Each drive wheel of a tug is turned through a last gear step of 3:1, and this is the small gear of that pair.

From the shoulder on the gearbox shaft:
- The shaft is 14 mm in diameter and 25.5 mm long, with a 5 × 5 × 20 mm parallel key that stands 2 mm proud. An M5 screw and washer close its end.
- The large gear has 54 teeth, module 2, 20°, hardened. It is 16 mm wide, from 9 to 25 mm along the shaft, at 72 mm between centres.
- Torque is 12 N m steady and 30 N m peak, in both directions, at 300 rpm.
- The pair runs in grease in a closed case with room for 46 mm diameter.
- 240 a year. It must come off the shaft for service.

The ratio and centre distance call for 18 teeth of module 2. At 30 N m the tooth force is 30 / 0.018 = 1,670 N. Root bending is only about 170 MPa over the 16 mm mesh, but contact pressure is near 930 MPa, so the 42CrMo4 is hardened after hobbing.

The teeth are 18 mm wide and overlap the large gear by 1 mm at each end, which forgives small errors along the shaft. An 8 mm hub spaces them from the shoulder. At 30 mm diameter it is just under the 31 mm root circle, so the hob runs out freely.

The whole is 26 mm long, half a millimetre more than the shaft, so the washer clamps the pinion and not the shaft's end. The broached keyway lies under a tooth, where the wall is thickest. The bore is ground after hardening.

The part in build123d (millimetres):

```python
"""Pinion."""

from math import acos, cos, pi, radians, sin, tan
from build123d import *

MODULE = 2
PINION_TEETH = 18
BACKLASH = 0.1
MOTOR_SHAFT = 14
PINION_L = 26
PINION_W = 18
PINION_HUB = 30
KEY = 5
LEAD_IN = 0.5
Z = Vector(0, 0, 1)
UP = (Align.CENTER, Align.CENTER, Align.MIN)
CUT = Mode.SUBTRACT


def disc(d, z0, z1, mode=Mode.ADD, centre=(0, 0)):
    with Locations((*centre, z0)):
        Cylinder(d / 2, z1 - z0, align=UP, mode=mode)


def block(a, b, z0, z1, mode=Mode.ADD, centre=(0, 0), r=0):
    with BuildSketch(Plane((*centre, z0)), mode=Mode.PRIVATE) as outline:
        RectangleRounded(a, b, r) if r else Rectangle(a, b)
    extrude(outline.sketch, amount=z1 - z0, dir=Z, mode=mode)


def lead_in(part, rims, size=LEAD_IN):
    """Chamfers the round edges given as (diameter, z)."""
    circles = part.edges().filter_by(GeomType.CIRCLE)
    chamfer([e for e in circles if any(abs(2 * e.radius - d) < 0.2 and abs(e.arc_center.Z - z) < 0.01 for d, z in rims)], size)


def teeth(module, count, z=0):
    """A spur gear's outline, 20 degrees, with a tooth on +x."""
    pitch = module * count / 2
    base, tip, root = pitch * cos(radians(20)), pitch + module, pitch - 1.25 * module
    involute = lambda r: tan(acos(base / max(r, base))) - acos(base / max(r, base))
    half = lambda r: (pi * module / 2 - BACKLASH) / (2 * pitch) + involute(pitch) - involute(r)
    foot, blend = root + 0.42 * module, 0.35 * module / root
    arcs = [[(tip, -half(tip)), (tip, 0), (tip, half(tip))], [(root, half(foot) + blend), (root, pi / count), (root, 2 * pi / count - half(foot) - blend)]]
    for s in (-1, 1):
        arcs.append([(root, s * (half(foot) + blend)), (root + 0.125 * module, s * (half(foot) + 0.3 * blend)), (foot, s * half(foot))])
        arcs += [[(r, s * half(r)) for r in radii] for radii in ((foot, pitch - 0.4 * module, pitch), (pitch, pitch + module / 2, tip))]
    turns = [2 * pi * k / count for k in range(count)]
    outline = Face(Wire([Edge.make_three_point_arc(*[(r * cos(a + turn), r * sin(a + turn), z) for r, a in arc]) for turn in turns for arc in arcs]))
    return outline if outline.normal_at().Z > 0 else -outline


KEYWAY_TO = MOTOR_SHAFT / 2 + 2.3

with BuildPart() as gear:
    disc(PINION_HUB, 0, PINION_L - PINION_W)
    extrude(teeth(MODULE, PINION_TEETH, PINION_L - PINION_W), amount=PINION_W, dir=Z)
    disc(MOTOR_SHAFT, 0, PINION_L, CUT)
    lead_in(gear, [(PINION_HUB, 0), (MOTOR_SHAFT, 0)])
    block(KEYWAY_TO, KEY, 0, PINION_L, CUT, (KEYWAY_TO / 2, 0))

result = gear.part
```
